This door closes the steel box of an indoor busway switch plug, carries its handle, and should be light, as one installer lifts the plug on a ladder; 3,000 a year. Measured from its centre and front face, the box's rim is 275 x 165 mm and 2.5 mm back, or 5.5 mm back along the end walls, two 5 mm hinge pins lie 142.7 mm right and 22 mm back in gaps 35.2 mm wide at 48 mm above and below, and a latch 14 mm wide passes through 126 mm left and springs 5 mm further left to let go. The handle's 10 mm pin turns 68.5 mm left in a 3 mm bearing plate welded behind, with two 9 mm spacers 15 mm from its axis swinging 26 degrees each way and an 8 mm stop rivet 66.5 mm below; a 200 N pull puts 393 N on the pin or 247 N on the stop, and a rating plate needs four 2.5 mm rivets at 33 x 111 mm, centred 32.5 mm right.

A shallow lipped tray suits a door that has to be light and finger-safe but not sealed. I punch and fold it from 1.5 mm DC01 and powder-coat it; 2 mm sheet would add 0.062 x 0.0005 x 7,850 = 0.24 kg.

It measures 280 x 170 mm, which leaves 1 mm round the box, and its 16 mm lips overlap the box by 13.5 mm above and below and by 10.5 mm at the end walls. The corners keep 0.5 mm gaps and need no welding. Two knuckles, 34 mm wide, are curled from the right lip round the hinge pins, so the door needs no separate hinge halves.

The pivot hole is 11 mm, so the pin bears on the thicker plate behind and not on this sheet. Two curved slots, 10 mm wide, let the spacers swing 28 degrees each way. The latch's slot is 7.5 x 17 mm and leaves it room to spring aside. The stop rivet loads the thin sheet directly, which has to be tested. There is also a shallow 12 mm dimple.

The model, in FreeCAD:

```python
"""Cover."""

import math
import FreeCAD as App
import Part
from FreeCAD import Vector

T = 1.5                                     # sheet, and its inside bend radius
BEND = 2 * T                                # outside bend radius
WIDTH = 280
HEIGHT = 170
LIP = 16
CORNER_GAP = 0.5
DIMPLE_AT, DIMPLE_D, DIMPLE_H = (-47.5, 66), 12, 2
PLATE_X = 32.5
PLATE = (41, 119)
PLATE_RIVET = 2.5
PLATE_EDGE = 4
PLATE_HOLES = [(i * (PLATE[0] / 2 - PLATE_EDGE), k * (PLATE[1] / 2 - PLATE_EDGE)) for i in (1, -1) for k in (1, -1)]
LATCH_X, LATCH_SLOT = -126, (7.5, 17)
KNUCKLE_R = 2.7
HINGE_X, HINGE_Y, HINGES = WIDTH / 2 + KNUCKLE_R, 22, (48, -48)
KNUCKLE_W = 34
CURL = 270
PIVOT_X, THROW = -68.5, 26                  # degrees to each side of level
PIVOT_D = 10
SCREW_AT = 15
STOP_AT, STOP_RIVET = 66.5, 8
PLAY = 0.2
SPACER_D = 9


def rounded_block(width, length, low, radius):
    """A block along Z from a depth up to the lip, with its two long lower edges rounded."""
    block = Part.makeBox(width, LIP - low, length, Vector(-width / 2, low, -length / 2))
    edges = [e for e in block.Edges
             if e.BoundBox.YMax < low + 0.01 and abs(e.CenterOfMass.x) > width / 2 - 0.01]
    return block.makeFillet(radius, edges)


def strip(width, length):
    """A strip along Z, bent up to a lip on both sides."""
    return rounded_block(width, length, 0, BEND).cut(rounded_block(width - 2 * T, length, T, T))


def polar(r, angle):
    return Vector(r * math.cos(math.radians(angle)), 0, r * math.sin(math.radians(angle)))


def knuckle(level):
    """A curled hinge knuckle and the strip that joins it to the lip."""
    base = Vector(HINGE_X, HINGE_Y, level - KNUCKLE_W / 2)
    axis = Vector(0, 0, 1)
    curl = Part.makeCylinder(KNUCKLE_R + T, KNUCKLE_W, base, axis, CURL)
    curl = curl.cut(Part.makeCylinder(KNUCKLE_R, KNUCKLE_W, base, axis))
    curl = curl.rotated(base, axis, 180 - CURL)
    stem = Part.makeBox(T, HINGE_Y - LIP, KNUCKLE_W,
                        Vector(HINGE_X - KNUCKLE_R - T, LIP, level - KNUCKLE_W / 2))
    return curl.fuse(stem)


def hole(x, z, diameter):
    """A cutter through the sheet."""
    return Part.makeCylinder(diameter / 2, T, Vector(x, 0, z), Vector(0, 1, 0))


def arc_slot(angle, swing, width):
    """A cutter for a round-ended slot about the pivot."""
    start, end = angle - swing, angle + swing
    inner, outer = SCREW_AT - width / 2, SCREW_AT + width / 2
    arcs = [
        Part.Arc(polar(outer, start), polar(outer, angle), polar(outer, end)),
        Part.Arc(polar(outer, end), polar(SCREW_AT, end) + polar(width / 2, end + 90), polar(inner, end)),
        Part.Arc(polar(inner, end), polar(inner, angle), polar(inner, start)),
        Part.Arc(polar(inner, start), polar(SCREW_AT, start) + polar(width / 2, start - 90), polar(outer, start)),
    ]
    face = Part.Face(Part.Wire([arc.toShape() for arc in arcs]))
    return face.extrude(Vector(0, T, 0)).translated(Vector(PIVOT_X, 0, 0))


def pivot_holes(play):
    """For the handle's pin and the swing of its two spacers."""
    return [hole(PIVOT_X, 0, PIVOT_D + play)] + [arc_slot(angle, THROW + 2, SPACER_D + 1) for angle in (90, 270)]


def dimple(y):
    """The dimple's cone, forward from a depth y."""
    return Part.makeCone(DIMPLE_D / 2 + DIMPLE_H, DIMPLE_D / 2, DIMPLE_H,
                         Vector(DIMPLE_AT[0], y, DIMPLE_AT[1]), Vector(0, -1, 0))


cover = strip(WIDTH, HEIGHT - 2 * BEND)
parts = [strip(HEIGHT, WIDTH - 2 * BEND).rotated(Vector(0, 0, 0), Vector(0, 1, 0), 90)]

# the corners keep their reliefs and aren't welded shut
for z in (HEIGHT / 2 - T, -HEIGHT / 2):
    parts.append(Part.makeBox(WIDTH, LIP - BEND, T, Vector(-WIDTH / 2, BEND, z)))
side = HEIGHT - 2 * (T + CORNER_GAP)
for x in (WIDTH / 2 - T, -WIDTH / 2):
    parts.append(Part.makeBox(T, LIP - BEND, side, Vector(x, BEND, -side / 2)))

parts += [knuckle(level) for level in HINGES]       # curled knuckles
cover = cover.multiFuse(parts).removeSplitter()

holes = pivot_holes(1)
holes.append(hole(PIVOT_X, -STOP_AT, STOP_RIVET + PLAY))
holes += [hole(PLATE_X + u, v, PLATE_RIVET + 0.1) for u, v in PLATE_HOLES]
holes.append(Part.makeBox(LATCH_SLOT[0], T, LATCH_SLOT[1],
                          Vector(LATCH_X - LATCH_SLOT[0], 0, -LATCH_SLOT[1] / 2)))
cover = cover.cut(holes)

cover = cover.fuse(dimple(0)).cut(dimple(T))        # dimple

result = cover.removeSplitter()
Part.show(result)
```
